Air, coolant and hydrogen pass side by side from a plastic plate into the first steel sheet of a fuel cell stack. At each end of the plate one gasket has to seal all three, from each other and from the dry copper between the two ends. Pressures are 1.5 bar for air and coolant and 1.7 bar for hydrogen, at up to 95 °C.

The plate has grooves 4 mm wide and 1.6 mm deep, and the steel sheet lies flat over them. From the middle of the cells' active field, a groove's middle line runs round a rectangle from 167.5 to 205 mm across and from -67 to 67 mm in height, with corner radii of 3.9 mm. Bars cross it at heights of -36 and 12 mm. The other end's groove is the same, half a turn on.

On the sheet's far side, the first cell's seal lips press along the same lines with about 3.9 N/mm. The gasket must push less, or it lifts the sheet. A stack takes two, so 2,000 a year.

The gasket must seal without lifting the steel sheet, so its section is small and soft: 2.5 mm wide and 2 mm thick, in EPDM of 50 Shore A. In the 1.6 mm groove it is squeezed by 20%. I estimate that this takes 3 N/mm, against the 3.9 N/mm of the lips behind the sheet; it is to be tested.

It fills 2.5 x 2 / (4 x 1.6) = 78% of the groove. A strip as wide as the groove would fill 125%, and the sheet could not come down flat.

One ladder-shaped piece with three windows follows the groove. The fluids share the two cross bars, so there are no butt joints to leak. Because the second groove is the first one turned by half a turn, the same piece fits both ends.

The section is a plain rectangle, so it is die cut from sheet, with no mould and no flash on the sealing faces.

The part in CadQuery (millimetres):

```python
"""End gasket."""

import cadquery as cq

HEADER_R = 3
LIP_W = 1.8
LIP_V = 67
LIP_OUT = 205
LIP_IN = 167.5
LIP_CROSS = (-36, 12)
FLAT_GASKET_T = 2
END_GASKET_W = 2.5


def end_gasket_track(width, thickness):
    """Round the three passages at +x, in line with the cells' lips. The middle of the field is the origin."""
    edges, middle, span, radius = (-LIP_V, *LIP_CROSS, LIP_V), (LIP_IN + LIP_OUT) / 2, LIP_OUT - LIP_IN, HEADER_R + LIP_W / 2
    track = (
        cq.Workplane("XY")
        .center(middle, 0)
        .rect(span + width, 2 * LIP_V + width)
        .extrude(thickness)
        .edges("|Z")
        .fillet(radius + width / 2)
    )
    for low, high in zip(edges, edges[1:]):
        passage = (
            cq.Workplane("XY")
            .center(middle, (low + high) / 2)
            .rect(span - width, high - low - width)
            .extrude(thickness)
            .edges("|Z")
            .fillet(radius - width / 2)
        )
        track = track.cut(passage)
    return track


result = end_gasket_track(END_GASKET_W, FLAT_GASKET_T)
```
